This piece closes the back of a 15 mm can motor, holds the shaft's rear bearing and carries a flat spring that pushes the shaft forwards.

Datum: its face against the motor's steel shell; distances run rearwards on the shaft axis.

- The shell is 15 across, with an R1 outer corner, and will be joined to you permanently.
- The bearing's stem is 6.025 h6, 1.1 long, and wants a light press.
- A ball in the shaft's end has its crown at 1.40. The spring's tongue touches it there and stands 0.10 forwards of the spring's seat. The tongue moves within 3 of the axis.
- The spring is a 0.25 sheet, 14.8 across, with two 1.7 holes 5.3 to each side of the axis.

The spring pushes back with 4 N, or 5.7 N in an overload. Up to 1 mm is free behind it. The can may reach 90 °C. We need 20,000 a year.

The spring's seat must lie at 1.40 + 0.10 = 1.5 mm, so the piece is a plain disc stamped from 1.5 mm galvanised steel, 15 across to match the shell. Steel also lets it be laser welded to the shell at the edge.

The central hole is 6 H7. It takes the bearing's stem and leaves the tongue its space behind. Piercing alone would not hold H7, so the hole is sized afterwards.

Screws or loose rivets for the spring would add parts. Two pegs of 1.6 mm are half-sheared from the plate itself, 0.9 high, and pass through the spring's holes. Their ends, 0.65 above the spring, are staked to heads 2.4 across and about 0.3 high, well inside the free millimetre. Shared equally, the overload puts 5.7/2 N on each peg, about 1.4 MPa in its 2 mm² section.

The model, in CadQuery:

```python
"""Rear plate. The motor's side is on z = 0."""

import cadquery as cq

MOTOR_D = 15
PLATE_T = 1.5
SPRING_T = 0.25
PLATE_HOLE_D = 6
PEG_D = 1.6
PEG_Y = 5.3
PEG_H = 0.9  # as half-sheared
RIVET_D = 2.4
RIVET_H = (PEG_H - SPRING_T) * (PEG_D / RIVET_D) ** 2
PEGS = [(0, -PEG_Y), (0, PEG_Y)]
staked = True

plate = (
    cq.Workplane("XY")
    .circle(MOTOR_D / 2)
    .circle(PLATE_HOLE_D / 2)
    .extrude(PLATE_T)
)

# half-sheared: a pit in front, a peg behind
pegs = (
    cq.Workplane("XY")
    .pushPoints(PEGS)
    .circle(PEG_D / 2)
    .extrude(PLATE_T + (SPRING_T if staked else PEG_H))
)
pits = cq.Workplane("XY").pushPoints(PEGS).circle(PEG_D / 2).extrude(PEG_H)
plate = plate.union(pegs).cut(pits)

if staked:
    rivets = (
        cq.Workplane("XY")
        .workplane(offset=PLATE_T + SPRING_T)
        .pushPoints(PEGS)
        .circle(RIVET_D / 2)
        .extrude(RIVET_H)
    )
    plate = plate.union(rivets)

result = plate
```
